Along each side of a crop sprayer's deck, a rail ties two 3 mm plates together with their inner faces 50 mm apart; 240 are needed a year, and one part should serve both sides when turned over. Take the deck's middle as zero along the rail and the plates' straight edge, which runs from -227 to +227 mm, as zero inward. Two M4 screws of a tank keeper come up through the bottom plate at -75 and +5 mm, 10 mm in, and share half the 214 N of a full tank that bounces at 1 g. Sprung arm holders sit against the outside at -150 and +76 mm, each on two M4 screws 10 mm above and below mid-height, and pull with up to 85 N. Wiring must pass between the rail and a tank liner 31 mm in from the edge.

Wiring has to pass behind the rail, so a solid bar is out. A channel opening inward gives the leads 39 mm of height and lets them lie almost against its web.

The section is constant, which suits an extrusion in 6061, sawn to 340 mm, drilled and anodised. The web is 2 mm, since the holders pull with only 85 N. The flanges are 20 mm wide and 5.5 mm thick, enough for nearly eight turns of an M4 thread, so no loose nuts are needed inside a closed deck.

Four screws per flange, two near each end, fix the plates. The keepers' two threads are repeated in the upper flange, though only the lower ones are used: the left rail is the right one turned over, and this keeps it one part. Clearance holes through the web take the holders' screws from inside.

CAD program (build123d, mm):

```python
"""Side rail."""

from build123d import *

CLEAR = {3: 3.4, 4: 4.5, 5: 5.5}  # clearance holes for metric screws
BLOCK_H = 50
RAIL_L, RAIL_W, RAIL_WEB, RAIL_FLANGE, RAIL_SCREW_IN, RAIL_SCREWS_Y = 340, 20, 2, 5.5, 10, (-160, -142, 142, 160)
HOOK_Y = 76
HOOK_SCREWS_Z = (-10, 10)
CLIP_Y = -150  # a shorter hook for each front arm
TANK_Y = -35
KEEPER_SCREW_Y = 40


def rod(d, start, end):
    """A round bar between two points."""
    return Solid.make_cylinder(d / 2, (Vector(end) - Vector(start)).length, Plane(start, z_dir=Vector(end) - Vector(start)))


RAIL_TAPS_Y = (*RAIL_SCREWS_Y, TANK_Y - KEEPER_SCREW_Y, TANK_Y + KEEPER_SCREW_Y)  # both flanges alike, as the left rail is the right one turned over


def rail_section():
    inner = BLOCK_H / 2 - RAIL_FLANGE
    half = [(0, BLOCK_H / 2), (-RAIL_W, BLOCK_H / 2), (-RAIL_W, inner), (-RAIL_WEB, inner)]
    with BuildSketch(mode=Mode.PRIVATE) as section:
        Polygon(*half, *[(x, -z) for x, z in reversed(half)], align=None)
        fillet([v for v in section.vertices() if abs(v.X + RAIL_WEB) < 0.1], 3)
    return section.sketch


with BuildPart() as rail:
    extrude(Plane.XZ * rail_section(), amount=RAIL_L / 2, both=True)
    add([rod(4, (-RAIL_SCREW_IN, y, -BLOCK_H), (-RAIL_SCREW_IN, y, BLOCK_H)) for y in RAIL_TAPS_Y], mode=Mode.SUBTRACT)
    add([rod(CLEAR[4], (1, y, z), (-RAIL_W, y, z)) for y in (HOOK_Y, CLIP_Y) for z in HOOK_SCREWS_Z], mode=Mode.SUBTRACT)

result = rail.part
```
